This housing carries a robot arm's shoulder on a machine table, indoors; 400 a year. From the shoulder axis at table level (x rearward, z up), it takes M8 bolts at x −29 and 75, y ±72, and 6 mm dowels at x 23, y ±72. A greased reducer (flange 88, pilot 62, ten M4 on an 80 circle) sits at z 107. A motor adapter (88 across, same pilot with an O-ring round it, four M4 at x ±38, y ±12.4) meets it from below at z 97, one 4 mm dowel at y 40 clocks both, and the 60 mm square motor hangs to z 5. Plates 116.2 wide and 3 thick close both ends, outer faces at x −49 and 95 (M3 at y ±54, z 6.5 and 97), and the underside (M3 at x −22, 23, 68, y ±53). A marker takes two M3 on top at x 53, y ±15; an M4 earth lug sits behind the rear plate, as do the nuts of a cell holder and a receptacle (21 and 19 across flats, 3 thick, at y −36, z 32 and 61). The arm brings 74 N m of torque and 41 N m of tilt.

The section is the same from front to rear, so I extrude it in 6063, saw it to 146 mm and mill it. A solid block of this envelope would weigh 6.9 kg, against about 2 kg for the profile. The die gives the feet, 164 mm across and 20 high, and the side grooves at no extra work.

The side walls are 14 mm thick, which puts the end plates' M3 threads in their middle. The roof is 15 mm, milled to 10 from below in an 89 mm round, so that the adapter meets it at z 97. One 62 mm bore centres reducer and adapter on the same axis. A groove 1.2 mm deep round it takes an O-ring under the reducer's flange; with the adapter's own ring in the bore, it keeps the grease in.

Ten M4 screws at about 3.5 kN and a friction of 0.15 hold 10 × 3500 × 0.15 × 0.04 = 210 N m, well over 74. The end recesses are 4 mm deep, so the plates lie 1 mm inside the ends. A notch in the rear end of one side wall gives the earth lug its seat.

CAD program (build123d, mm):

```python
"""Base."""

import math
from types import SimpleNamespace as Sizes
from build123d import *

LEAD_IN = 0.5  # chamfer on seats and spigots
PITCH = {3: 0.5, 4: 0.7, 5: 0.8, 6: 1.0, 8: 1.25}
CLEAR = {3: 3.4, 4: 4.5, 5: 5.5, 6: 6.6, 8: 9}
DOWEL_D = 4
BASE_FRONT, BASE_REAR, BASE_W, BASE_H, BASE_EDGE, BASE_CORNER = -50, 96, 122, 107, 1.5, 2
BASE_WALL, BASE_CEILING, BASE_FILLET, BASE_ROOF, BASE_SPOT_D = 14, 92, 1.5, 10, 89  # the roof is thinner over the adapter
FOOT_W, FOOT_H, FOOT_R = 164, 20, 4
FOOT_HOLES = [(x, y) for x in (-29, 75) for y in (-72, 72)]
FOOT_BORE, FOOT_BORE_DEPTH = 15, 9
FOOT_DOWELS, FOOT_DOWEL_D, FOOT_DOWEL_DEPTH = [(23, -72), (23, 72)], 6, 10
GROOVES, GROOVE_Z, GROOVE_PITCH, GROOVE_W, GROOVE_DEPTH = 10, 29, 8, 1.6, 1
RECESS_W, RECESS_H, RECESS_DEPTH, RECESS_R = 117, 102, 4, 3
PLATE_T, PLATE_GAP = 3, 0.4
PLATE_SCREWS = [(y, z) for y in (-54, 54) for z in (6.5, 97)]
FLOOR_Z = PLATE_GAP + PLATE_T
FLOOR_SCREWS = [(x, y) for x in (-22, 23, 68) for y in (-53, 53)]
SMALL_THREAD = 8  # depth of the blind M3 threads
BLOCK_SCREWS = [(0, -15), (0, 15)]
BASE_BLOCK_X = 53
EARTH_AT, EARTH_NOTCH_W, EARTH_NOTCH_DEPTH, EARTH_THREAD = (-51.5, 84), 11, 7, 10  # the base's own earth screw, sunk in the end of its wall
NUT_ROOM, NUT_ROOM_DEPTH = (-44, 45, 12, 52, 4.5), 5  # y, z, width, height, radius: the base's wall is relieved for the corners of the holder's and the receptacle's nuts
BIG = Sizes(side=60, pilot=50, pilot_h=3, pcd=70, screw=5, flange=7, case=66, encoder=17, shaft=14, out=30, key=5, end_screw=5, bearing=(32, 9), rotor=28, winding=50)  # 400 W
GEAR_20 = Sizes(ratio=80, flange=88, flange_h=6, pcd=80, bolts=10, clock=0, body=72, body_h=24, pilot=62, pilot_h=4, cup=50, cup_h=14,
                out=54, out_h=28, out_pcd=34, out_bolts=8, out_screw=6, dowel_r=22.5, pins=[(0, 40)], motor=BIG, motor_z=-19)
SHOULDER_ADAPTER = Sizes(d=88, t=9, spigot=GEAR_20.pilot, spigot_h=5, screws=[(x, y) for x in (-38, 38) for y in (-12.4, 12.4)], o_ring=59, motor=BIG, motor_ring=54)
ROOF_RING = 66
RING_GROOVE_W = 2.2
RING_SQUEEZED = 1.2
RING_STRETCH = 0.3
ON_FLOOR = (Align.CENTER, Align.CENTER, Align.MIN)
HANGING = (Align.CENTER, Align.CENTER, Align.MAX)


def ring(pcd, count, start=0, x=0):
    """The points of a bolt circle."""
    turns = [math.radians(start + 360 * k / count) for k in range(count)]
    return [(x + pcd / 2 * math.cos(t), pcd / 2 * math.sin(t)) for t in turns]


def on(plane, points):
    """Places on a face, for holes that go into it."""
    return Locations(*[plane * Pos(*p) for p in points])


def top(z):
    return Plane.XY.offset(z)


def under(z):
    """A face that looks down; its x and y are the piece's y and x."""
    return Plane((0, 0, z), x_dir=(0, 1, 0), z_dir=(0, 0, -1))


def below(z, points):
    return on(under(z), [(y, x) for x, y in points])


def tapped(d, depth):
    """A blind thread, with its core hole two pitches deeper."""
    Cylinder(d / 2, depth, align=HANGING, mode=Mode.SUBTRACT)
    Cylinder((d - PITCH[d]) / 2, depth + 2 * PITCH[d], align=HANGING, mode=Mode.SUBTRACT)


def bore(d, depth):
    Cylinder(d / 2, depth, align=HANGING, mode=Mode.SUBTRACT)


def seat(d, depth):
    """A bore with a lead-in."""
    bore(d, depth)
    Cone(d / 2, d / 2 + LEAD_IN, LEAD_IN, align=HANGING, mode=Mode.SUBTRACT)


def ring_groove(ring_bore):
    """The face groove of an O-ring, as a sketch."""
    with BuildSketch() as groove:
        Circle((ring_bore + RING_STRETCH) / 2 + RING_GROOVE_W)
        Circle((ring_bore + RING_STRETCH) / 2, mode=Mode.SUBTRACT)
    return groove.sketch


def base_section(stock=0):
    """The extrusion, as (y, z); stock is left on the roof and under the feet."""
    side, inner, roof = BASE_W / 2, BASE_W / 2 - BASE_WALL, BASE_CEILING
    half = [(inner - BASE_FILLET, roof), (inner, roof - BASE_FILLET), (inner, FLOOR_Z), (RECESS_W / 2, FLOOR_Z), (RECESS_W / 2, -stock), (FOOT_W / 2, -stock),
            (FOOT_W / 2, FOOT_H - LEAD_IN), (FOOT_W / 2 - LEAD_IN, FOOT_H), (side, FOOT_H)]
    for z in (GROOVE_Z + k * GROOVE_PITCH for k in range(GROOVES)):
        half += [(side, z - GROOVE_W / 2), (side - GROOVE_DEPTH, z - GROOVE_W / 4), (side - GROOVE_DEPTH, z + GROOVE_W / 4), (side, z + GROOVE_W / 2)]
    half += [(side, BASE_H - BASE_EDGE), (side - BASE_EDGE - stock, BASE_H + stock)]
    return half + [(-y, z) for y, z in reversed(half)]


def base_envelope():
    """Over the feet the upright corners are rounded, and the roof's edge is broken all round."""
    with BuildPart() as envelope:
        with BuildSketch():
            with Locations(((BASE_FRONT + BASE_REAR) / 2, 0)):
                RectangleRounded(BASE_REAR - BASE_FRONT, BASE_W, BASE_CORNER)
        extrude(amount=BASE_H)
        chamfer(envelope.edges().group_by(Axis.Z)[-1], BASE_EDGE)
        Box(2 * FOOT_W, FOOT_W, FOOT_H, align=ON_FLOOR)
    return envelope.part


length = BASE_REAR - BASE_FRONT
front = Plane((BASE_FRONT + RECESS_DEPTH, 0, 0), x_dir=(0, -1, 0), z_dir=(-1, 0, 0))
rear = Plane.YZ.offset(BASE_REAR - RECESS_DEPTH)
with BuildPart() as base:
    with BuildSketch(Plane.YZ.offset(BASE_FRONT)):
        Polygon(*base_section(), align=None)
    extrude(amount=length, dir=(1, 0, 0))
    with BuildSketch():  # rounded corners of the feet
        with Locations((BASE_FRONT + length / 2, 0)):
            RectangleRounded(length, FOOT_W, FOOT_R)
    extrude(amount=BASE_H, mode=Mode.INTERSECT)
    add(base_envelope(), mode=Mode.INTERSECT)
    for end in (front, rear):  # recesses of the front plate and the rear panel
        with BuildSketch(end):
            RectangleRounded(RECESS_W, 2 * RECESS_H, RECESS_R)
        extrude(amount=RECESS_DEPTH, mode=Mode.SUBTRACT)
        with on(end, PLATE_SCREWS):
            tapped(3, SMALL_THREAD)
    with on(top(BASE_H), [(0, 0)]):
        seat(GEAR_20.pilot, BASE_ROOF)
    with below(BASE_CEILING, [(0, 0)]):
        bore(BASE_SPOT_D, BASE_H - BASE_ROOF - BASE_CEILING)
    with below(BASE_H - BASE_ROOF, [(0, 0)]):
        seat(GEAR_20.pilot, BASE_ROOF)
    with on(top(BASE_H), ring(GEAR_20.pcd, GEAR_20.bolts) + SHOULDER_ADAPTER.screws):  # M4
        bore(4, BASE_ROOF)
    with on(top(BASE_H), GEAR_20.pins):
        bore(DOWEL_D, BASE_ROOF)
    extrude(top(BASE_H) * ring_groove(ROOF_RING), -RING_SQUEEZED, mode=Mode.SUBTRACT)
    with BuildSketch(rear):  # the panel's nuts pass at any clocking
        with Locations(NUT_ROOM[:2]):
            RectangleRounded(*NUT_ROOM[2:])
    extrude(amount=-NUT_ROOM_DEPTH, mode=Mode.SUBTRACT)
    with BuildSketch(rear):  # a bare seat for the earth lug
        with Locations((EARTH_AT[0] + EARTH_NOTCH_W / 2, EARTH_AT[1])):
            SlotCenterToCenter(EARTH_NOTCH_W, EARTH_NOTCH_W)
    extrude(amount=-EARTH_NOTCH_DEPTH, mode=Mode.SUBTRACT)
    with on(rear.offset(-EARTH_NOTCH_DEPTH), [EARTH_AT]):
        tapped(4, EARTH_THREAD)
    with on(top(BASE_H), [(BASE_BLOCK_X + x, y) for x, y in BLOCK_SCREWS]):
        tapped(3, SMALL_THREAD)
    with on(top(FOOT_H), FOOT_HOLES):  # M8 table bolts
        bore(CLEAR[8], FOOT_H)
        bore(FOOT_BORE, FOOT_BORE_DEPTH)
    with below(0, FOOT_DOWELS):
        bore(FOOT_DOWEL_D, FOOT_DOWEL_DEPTH)
    with below(FLOOR_Z, FLOOR_SCREWS):
        tapped(3, SMALL_THREAD)

result = base.part
```
